- Fixed roof of a cart's equipment box. Datum: the door's outer face, the box's middle, and the top of the frame beams.
- Walls' outer faces: 320 mm forward, and 250 mm each side. Raised patterns on them stand 1 mm proud.
- The rear beam's face lies 4.2 mm inside the datum. It has vent holes of 6 mm, centred 6 mm below its top, which need cover from drips but free air.
- The door's top edge is 12.8 mm below the datum. Two hinges with weld-on toes 7 mm high hang from the lid's rear, their axis 11.3 mm below the datum.
- Handrail feet, tube 26.9 mm, stand at 299 mm forward, 230 each side, and 25 forward, 50 each side. Push on the rail: 200 N, 263 mm above the lid.
- Yearly number: 400.

Water must drip off clear of the walls, so the roof is a shallow pan turned upside down. It is 1.2 mm S235 with a lip 11 mm deep on all four sides.

On three sides the lip's outer face stands 3 mm outside the wall; the 1.8 mm between them clears the raised pattern. At the rear it is flush with the door. There its lower edge reaches 9.8 mm below the beam's top and covers the vents, which end at 9, with a 3 mm gap behind it for the gas. The same lip gives the hinge toes an upright face to weld to, and leaves 3 mm above the door.

A turret press cuts a 12 mm square out of each corner of the blank, so that each folded lip ends 3 mm short of the corner and the folds do not collide, and embosses the top. Then the lips are folded. The bars stiffen the sheet but leave out the four handrail feet, where the tubes need flat metal for their welds.

The model, in CadQuery:

```python
"""Lid, the way up it is fitted. The origin is the middle of its length, 161.5 mm forward of the door's outer face, on the underside of the sheet; x points to the door."""

import cadquery as cq

SIDES = (-1, 1)  # near, far
LENGTH = 2300
WIDTH = 500
TREAD_L, TREAD_W, TREAD_H = 23, 2.5, 1  # flat top of a tread bar; the bars are embossed, not rolled, and keep clear of edges and fittings
TREAD_PITCH, TREAD_ANGLE, TREAD_EDGE = (25, 21), 40, 14  # columns and rows; the bars of every other column lean the other way
BOX_L = 320
WALL_T = 1.2
WALL_R = 1
LID_OVER, LID_LIP, LID_NOTCH = 3, 11, 3  # the lid's lips stand over the three walls, and flush with the door
HAND_D = 26.9
HAND_X, HAND_Y, HAND_BACK, HAND_POST_Y = 2001, 230, 2275, 50


def folded(length, width, lip):
    """A strip along x with both ends folded down; lip is the height over the sheet."""
    base = cq.Workplane("XY", origin=(0, 0, WALL_T - lip))
    outside = base.box(length, width, lip, centered=(True, True, False)).edges("|Y and >Z").fillet(WALL_R + WALL_T)
    inside = base.box(length - 2 * WALL_T, width, lip - WALL_T, centered=(True, True, False)).edges("|Y and >Z").fillet(WALL_R)
    return outside.cut(inside)


def tread(x0, x1, y0, y1, smooth=()):
    """Tread bars (x, y, angle), centred on a field; smooth lists the (x, y, length, width) that stay flat."""
    columns, rows = [int((size - 2 * TREAD_EDGE) // pitch) + 1 for size, pitch in zip((x1 - x0, y1 - y0), TREAD_PITCH)]
    bars = [((x0 + x1 + (2 * i + 1 - columns) * TREAD_PITCH[0]) / 2, (y0 + y1 + (2 * j + 1 - rows) * TREAD_PITCH[1]) / 2, TREAD_ANGLE if i % 2 else -TREAD_ANGLE)
            for i in range(columns) for j in range(rows) if (i + j) % 2 == 0]
    reach = TREAD_L / 2 + 1
    return [b for b in bars if all(abs(b[0] - x) > length / 2 + reach or abs(b[1] - y) > width / 2 + reach for x, y, length, width in smooth)]


def embossed(plate, bars, thickness):
    """The plate with its tread bars raised: the same bar stands on the upper face and is sunk in the lower one."""
    bar = cq.Workplane("XY").slot2D(TREAD_L + 2 * TREAD_H, TREAD_W + 2 * TREAD_H).extrude(TREAD_H, taper=45).solids().val()
    placed = cq.Workplane("XY").newObject([bar.moved(cq.Location((x, y, 0), (0, 0, 1), angle)) for x, y, angle in bars])
    return plate.cut(placed).union(placed.translate((0, 0, thickness)))


LID_L, LID_W = BOX_L + LID_OVER, WIDTH + 2 * LID_OVER
LID_X = LENGTH - LID_L / 2
LID_FEET = [(x - LID_X, side * y) for x, y in ((HAND_X, HAND_Y), (HAND_BACK, HAND_POST_Y)) for side in SIDES]
LID_TREAD = tread(12 - LID_L / 2, LID_L / 2 - 12, 6 - WIDTH / 2, WIDTH / 2 - 6, [(*foot, HAND_D, HAND_D) for foot in LID_FEET])

lid = folded(LID_L, LID_W - 2 * LID_NOTCH, LID_LIP).union(
    folded(LID_W, LID_L - 2 * LID_NOTCH, LID_LIP).rotate((0, 0, 0), (0, 0, 1), 90)
)

result = embossed(lid, LID_TREAD, WALL_T)
```
